This is the end of a prosthetic hand's little finger, needed 300 times a year, and it is bonded to a metal root that turns up to 102 degrees toward the palm on the finger's middle joint. From that joint's axis, the root is 7.4 mm wide and ends 7.5 mm ahead, between 4.2 mm below and 3 mm above; from there a tang 6 mm wide runs on to 23 mm, tapering in height from 5.6 mm (2.6 below the axis to 3 above) to 2.7 mm (1.5 below to 1.2 above). A rubber grip pad about 20 mm long and 11 mm wide has its flat back starting 19 mm ahead and 3.2 mm below, sloping 14 degrees toward the palm; the neighbouring segment is 10.6 mm wide and its back ends 0.6 mm before the axis, while its cheeks reach 4 mm ahead of the axis and 4 mm above it, the fingertip may reach 45 mm, and up to 100 N presses on the pad about 33 mm ahead.

The metal root carries the joint, so this piece only has to hold its tang, carry the pad and look like a fingertip. Glass-filled nylon, injection moulded, does that at low weight.

The socket follows the tang with 0.1 mm for adhesive and opens toward the joint with 0.7 degrees of draft, so a slide can form it. At mid-height about 2.2 mm of wall is left on each side. A hood runs back over the root's upper face and the front of the neighbouring segment's cheeks, 1 mm clear of them, and stops short of that segment's back.

The body is 11 to 12 mm wide and ends 39 mm from the axis, curved down so that the pad meets an object when the finger is bent. Under the pad a hollow 5.1 mm wide and 7.7 mm long at the seat avoids a thick lump of plastic. It starts 6.1 mm along the seat, clear of the socket's end.

The part in build123d (millimetres):

```python
"""Short outer segment."""

import math
from bisect import bisect
from itertools import accumulate
from build123d import *

TIP_ROWS = [(-1, -5.5, 5.5, -6.5, 5.5, 2.8), (8, -5.5, 5.5, -6.5, 5.5, 2.8), (15, -5.5, 5.5, -5.5, 5.5, 2.5), (23, -6, 6, -6.5, 5.5, 2.5),
            (29, -5.5, 5.5, -8, 3.5, 2.5), (37, -5.5, 5.5, -10.5, 0, 2.5), (46, -5, 5, -11, -2, 2.3)]
TIP_SHORTER = 7
LUG_W = 10.2
YOKE_END = 7.5
YOKE_BACK = 3
TANG, TANG_W, TANG_GAP = [(YOKE_END, -2.6), (23, -1.5), (23, 1.2), (YOKE_END, YOKE_BACK)], 6, 0.1  # bonded into the outer segment
TIP_CORE = (14, 5.4, 4.8, 1.4)
SEAM_W, SEAM_DEPTH, TIP_CREASE_X, PALM_FACET = 0.5, 0.3, 22, [(0, -4.8), (16, -5.7)]
DRAFT = 0.7
UP = (Align.CENTER, Align.CENTER, Align.MIN)


def section(x, y0, y1, z0, z1, n, mid, side=0):
    """The outline across X at x: y0 to y1 wide at height mid, z0 to z1 high. n: 2 an ellipse, 6 nearly square; (above, below) if they differ."""
    y, half, edges = (y0 + y1) / 2, (y1 - y0) / 2, []
    for high, power in zip((z1 - mid, z0 - mid), n if isinstance(n, tuple) else (n, n)):
        turns = [k * math.pi / 400 for k in range(401)]
        rise = [abs(math.sin(t)) ** (2 / power) if 0 < k < 400 else 0 for k, t in enumerate(turns)]
        fine = [Vector(x, y + half * math.copysign(abs(math.cos(t)) ** (2 / power), math.cos(t)), mid + high * r) for t, r in zip(turns, rise)]
        run = [0, *accumulate((b - a).length for a, b in zip(fine, fine[1:]))]
        spots = [(bisect(run, s := run[-1] * k / 12) - 1, s) for k in range(1, 12)]
        points = [fine[0], *(fine[i] + (fine[i + 1] - fine[i]) * ((s - run[i]) / (run[i + 1] - run[i])) for i, s in spots), fine[-1]]
        ways = [Vector(0, 0, sign * high).normalized() * (run[-1] / 12) for sign in (1, -1)]
        edges.append(Edge.make_spline(points, ways, parameters=list(range(13)), scale=False))
    return Wire([edges[side < 0], Edge.make_line((x, y0, mid), (x, y1, mid))] if side else edges)


def dome(row, depth):
    """Rows that round the end of a body off over depth."""
    x, y0, y1, z0, z1, n, mid = row
    y = (y0 + y1) / 2
    return [(x - depth * (1 - math.sqrt(1 - f * f)), y + (y0 - y) * f, y + (y1 - y) * f, mid + (z0 - mid) * f, mid + (z1 - mid) * f, n, mid)
            for f in (1, 0.99, 0.97, 0.93, 0.87, 0.8, 0.7, 0.6, 0.5, 0.4, 0.3, 0.2, 0.12)]


def even(rows, count=22):
    """Rows at even steps, on curves that pass through the given ones and never overshoot them."""
    flat = [(*r[:5], *(r[5] if isinstance(r[5], tuple) else (r[5], r[5])), r[6]) for r in rows]
    steps = [math.hypot(b[0] - a[0], max(abs(v - u) for u, v in zip(a[1:5], b[1:5]))) for a, b in zip(flat, flat[1:])]
    rates = [[(v - u) / h for u, v in zip(a, b)] for a, b, h in zip(flat, flat[1:], steps)]
    slopes = [rates[0], *([2 * p * q / (p + q) if p * q > 0 else 0 for p, q in zip(a, b)] for a, b in zip(rates, rates[1:])), rates[-1]]
    out = []
    for i in range(count):
        s, k = i * sum(steps) / (count - 1), 0
        while k < len(steps) - 1 and s > steps[k]:
            s, k = s - steps[k], k + 1
        t, h = s / steps[k], steps[k]
        r = [(1 + 2 * t) * (1 - t) ** 2 * a + t * (1 - t) ** 2 * h * p + t * t * (3 - 2 * t) * b + t * t * (t - 1) * h * q
             for a, b, p, q in zip(flat[k], flat[k + 1], slopes[k], slopes[k + 1])]
        out.append((*r[:5], (r[5], r[6]), r[7]))
    return out


def body(rows, wall=0.0, round_end=0, side=0):
    """A smooth solid along X through rows. With wall: the room inside it. side: 1 or -1 for what lies above or below the widest line."""
    rows = [(*r[:6], r[6] if len(r) > 6 else (r[3] + r[4]) / 2) for r in rows]
    if wall:
        near = [(rows[max(k - 1, 0)], rows[min(k + 1, len(rows) - 1)]) for k in range(len(rows))]
        rows = [(r[0], *(r[i] + wall * math.hypot(1, (b[i] - a[i]) / (b[0] - a[0])) * (1 if i % 2 else -1) for i in range(1, 5)), r[5], r[6] - side)
                for r, (a, b) in zip(rows, near)]
        rows = [(rows[0][0] - 1, *rows[0][1:]), *rows[1:-1], (rows[-1][0] + (-wall if round_end else 1), *rows[-1][1:])]
    if round_end:
        rows = rows[:-1] + dome(rows[-1], round_end - wall)
    return Solid.make_loft([section(*r, side) for r in even(rows)])


def heading(a, b):
    return math.degrees(math.atan2(b[1] - a[1], b[0] - a[0]))


def span(x0, x1, y0, y1, z0, z1):
    return Solid.make_box(x1 - x0, y1 - y0, z1 - z0, Plane((x0, y0, z0)))


def lying(a, b=None, y=0):
    """The place at a (x, z) whose x points to b."""
    return Pos(a[0], y, a[1]) * Rot(0, -heading(a, b) if b else 0, 0)


PAD_SEAT = Pos(26, 0, -3.2) * Rot(0, 14, 0)
PAD_ROOM = span(0, 40, -12, 12, -12, 0)


def skin_grooves(rows, round_end, depth, *slabs):
    """What these slabs take from a sculpted body, down to depth under its skin."""
    with BuildPart() as grooves:
        add(list(slabs))
        add(body(rows, depth, round_end), mode=Mode.SUBTRACT)
    return grooves.part


def pad_hollow(start, end, width, deep, shallow):
    """What is cored out above a pad's seat, from start on."""
    with BuildPart() as hollow:
        with BuildSketch(Plane.XY.offset(-0.5)):
            with Locations(((start + end) / 2, 0)):
                RectangleRounded(end - start, width, 2)
        extrude(amount=deep + 1, taper=15)
        with Locations(lying((0, deep), (end, shallow))):
            Box(60, 20, 9, align=UP, mode=Mode.SUBTRACT)
    return hollow.part


def tip_hollow(shorter):
    return Pos(-shorter, 0) * PAD_SEAT * pad_hollow(max(1, shorter - 1), *TIP_CORE)


def tang_room():
    """The shoulder for the yoke, under a hood that clears the first segment, and the socket for its tang."""
    with BuildPart() as room:
        for (x, low), (_, high) in zip(TANG[:2], TANG[:1:-1]):
            with BuildSketch(Plane.YZ.offset(x + math.copysign(TANG_GAP, x - YOKE_END - 1))):
                with Locations((0, (low + high) / 2)):
                    Rectangle(TANG_W + 2 * (TANG_GAP + (TANG[1][0] - x) * math.tan(math.radians(DRAFT))), high - low + 2 * TANG_GAP)
        loft()
        with BuildSketch(Plane.XZ):
            Polygon((-30, -9), (YOKE_END, -7), (YOKE_END, YOKE_BACK + TANG_GAP), (3.9, YOKE_BACK + 2 * TANG_GAP), (2.6, 4.6), (2, 7), (-30, 9), align=None)
        extrude(amount=9, both=True)
    return room.part


shorter = TIP_SHORTER

crease = span(TIP_CREASE_X, TIP_CREASE_X + 2 * SEAM_W, -9, 9, -9, -0.8)
seams = skin_grooves(TIP_ROWS, 5, SEAM_DEPTH, crease, span(PALM_FACET[1][0] - 4, TIP_CREASE_X + SEAM_W, -SEAM_W / 2, SEAM_W / 2, -9, 0))
with BuildPart() as segment:
    with Locations((-shorter, 0)):
        add(body(TIP_ROWS, round_end=5))
        add([PAD_SEAT * PAD_ROOM, seams], mode=Mode.SUBTRACT)
    for width, depth in ((2 * LUG_W, 0), (SEAM_W, SEAM_DEPTH)):  # trims the palm side of a longer fingertip; on this short one it takes nothing more
        with BuildSketch(Plane.XZ):
            Polygon(*[(x - shorter, -9) for x, _ in PALM_FACET], *[(x - shorter, z + depth) for x, z in PALM_FACET[::-1]], align=None)
        extrude(amount=width / 2, both=True, mode=Mode.SUBTRACT)
    add([tang_room(), tip_hollow(shorter)], mode=Mode.SUBTRACT)

result = segment.part
```
